Design the beam that ties the left and right arm corners of a four-rotor drone. Measure along it from its middle.

- Corner castings grip its top and bottom faces from 90 mm outward. Their jaws are 50.3 mm apart.
- Vertical M6 bolts at ±100 and ±124 mm clamp the jaws with 5 kN each. Vertical 8 mm pins at ±112 mm take shear.
- Side tubes lie across both ends, with their faces at ±135.5 mm. They stop 7.5 mm short of the beam's outer side.
- Equipment is screwed on top with M4 at ±36 and ±72 mm, and its underside must lie flat.
- Leads run through the side tubes and turn round the beam's ends.
- Load: 191 N m of vertical bending at full thrust.
- It gets wet with farm chemicals.
- The same piece serves front and rear, 2,000 a year.

Bending of 191 N m over a short span suits a box tube standing on edge: 50 × 25 × 2 mm in 6061-T6. At the bolt holes the net section modulus is about 2,730 mm³, which gives 70 MPa.

An extruded height scatters too much for jaws 50.3 mm apart. The tube is therefore extruded 51 mm high, with its narrow walls 2.5 mm thick, and both narrow faces are milled to 50, which leaves 2 mm of wall. It is sawn to 270 mm, which leaves 0.5 mm to each side tube.

Bolts at 5 kN would dent a hollow section. Each bolt hole is 10 mm through the top wall and 8 mm through the bottom one, so that a stepped sleeve can be pressed in from above and stand on the lower wall. The pin holes are a plain 8 mm.

Four 6 mm holes on top take blind M4 nuts. Their countersinks keep the nuts' heads flush under the equipment. The beam is anodised against the spray. Its sawn edges would cut the leads' insulation, so a rubber edge strip is pushed onto the outer wall at each end where leads turn round it.

The part in FreeCAD (millimetres):

```python
"""Cross beam."""

import FreeCAD as App
import Part
from FreeCAD import Vector

BOX_H, BOX_W, BOX_WALL = 50, 25, 2
SIDE_X = 148
BEAM_HALF = SIDE_X - BOX_W / 2 - 0.5
BEAM_BOLTS = (100, 124)
CRUSH_D = 10
CRUSH_FOOT = 8
DOWEL_D = 8
DOWEL_X = sum(BEAM_BOLTS) / 2
TRAY_SCREWS = (-72, -36, 36, 72)
RIVET_NUT_D = 6
RIVET_NUT_HEAD = 7

DOWN = Vector(0, 0, -1)


def pairs(points):
    return [(side * x, y) for x, y in points for side in (1, -1)]


BEAM_HOLES = pairs((x, 0) for x in BEAM_BOLTS), pairs([(DOWEL_X, 0)])


def box_tube(half, bolts, dowels):
    inner_w, inner_h = BOX_W - 2 * BOX_WALL, BOX_H - 2 * BOX_WALL
    tube = Part.makeBox(2 * half, BOX_W, BOX_H, Vector(-half, -BOX_W / 2, -BOX_H / 2))
    tube = tube.cut(
        Part.makeBox(2 * half + 2, inner_w, inner_h, Vector(-half - 1, -inner_w / 2, -inner_h / 2))
    )
    for spots, d in ((bolts, CRUSH_FOOT), (dowels, DOWEL_D)):
        for x, y in spots:
            tube = tube.cut(Part.makeCylinder(d / 2, BOX_H + 2, Vector(x, y, BOX_H / 2 + 1), DOWN))
    for x, y in bolts:
        tube = tube.cut(Part.makeCylinder(CRUSH_D / 2, 2 * BOX_WALL, Vector(x, y, BOX_H / 2), DOWN))
    return tube


beam = box_tube(BEAM_HALF, *BEAM_HOLES)
for x in TRAY_SCREWS:
    top = Vector(x, 0, BOX_H / 2)
    beam = beam.cut(Part.makeCylinder(RIVET_NUT_D / 2, 2 * BOX_WALL, top, DOWN))
    # 90 degree countersink: as deep as its radius
    beam = beam.cut(Part.makeCone(RIVET_NUT_HEAD / 2, 0, RIVET_NUT_HEAD / 2, top, DOWN))

result = beam
Part.show(result)
```
